A stack of lens carriers in a microscope objective must be held down with about 100 N, and stay held through handling and knocks. Take the stack's front face as datum: it is flat out to 23.6 mm diameter, and a 20.4 mm nose rises from its centre to well above the ring's space. The surrounding body has an internal 25 x 0.5 thread from 0.5 below the datum to 3.5 above it, where a cover later closes the end. Nothing may project past that. Tools reach in from the front only, around the nose. The space lies close to the light path and should be dark. 2,000 are wanted yearly.

A threaded ring gives a force that can be set by torque. At 0.5 N m, with friction of 0.2 at thread and face, the effective lever is about 5 mm, which gives the 100 N. Lacquer on the thread then keeps it there.

The ring is 3 mm high, so it ends 0.5 mm below the cover and still has about five full threads after its 0.3 mm end chamfers. Its 21 mm bore clears the nose by 0.3 mm all round and leaves a pressing face from 21 to 23.6 mm diameter.

The nose rules out a plain screwdriver blade across the middle. Two opposite slots, 1.5 mm wide and 0.6 mm deep, take a pin spanner that reaches over the nose. They open into the bore and the front face, so a mill can cut them straight in. The ring is turned from free-cutting brass and blackened.

CAD program (FreeCAD, mm):

```python
"""Clamp ring."""

import FreeCAD as App
import Part
from FreeCAD import Vector

LEAD_IN = 0.3  # chamfer that starts a fine thread or a fit
SLOT_W, SLOT_REACH, SLOT_DEPTH = 1.5, 1.1, 0.6  # two spanner slots; the reach is measured outward from the bore
CLAMP_THREAD_D = 25
CLAMP_H, CLAMP_BORE = 3, 21


def rims(piece, diameter):
    """The round edges of a piece with this diameter."""
    circles = [e for e in piece.Edges if isinstance(e.Curve, Part.Circle)]
    return [e for e in circles if abs(2 * e.Curve.Radius - diameter) < 0.001]


def spanner_slots(bore, z):
    """Outline of two opposite slots that open into a bore."""
    r = SLOT_W / 2
    end = bore / 2 + SLOT_REACH
    x = end - r
    return Part.Face(Part.Wire([
        Part.LineSegment(Vector(-x, -r, z), Vector(x, -r, z)).toShape(),
        Part.Arc(Vector(x, -r, z), Vector(end, 0, z), Vector(x, r, z)).toShape(),
        Part.LineSegment(Vector(x, r, z), Vector(-x, r, z)).toShape(),
        Part.Arc(Vector(-x, r, z), Vector(-end, 0, z), Vector(-x, -r, z)).toShape(),
    ]))


ring = Part.makeCylinder(CLAMP_THREAD_D / 2, CLAMP_H)
ring = ring.cut(Part.makeCylinder(CLAMP_BORE / 2, CLAMP_H))
ring = ring.makeChamfer(LEAD_IN, rims(ring, CLAMP_THREAD_D))
slots = spanner_slots(CLAMP_BORE, CLAMP_H - SLOT_DEPTH).extrude(Vector(0, 0, SLOT_DEPTH))
ring = ring.cut(slots)

result = ring
Part.show(result)
```
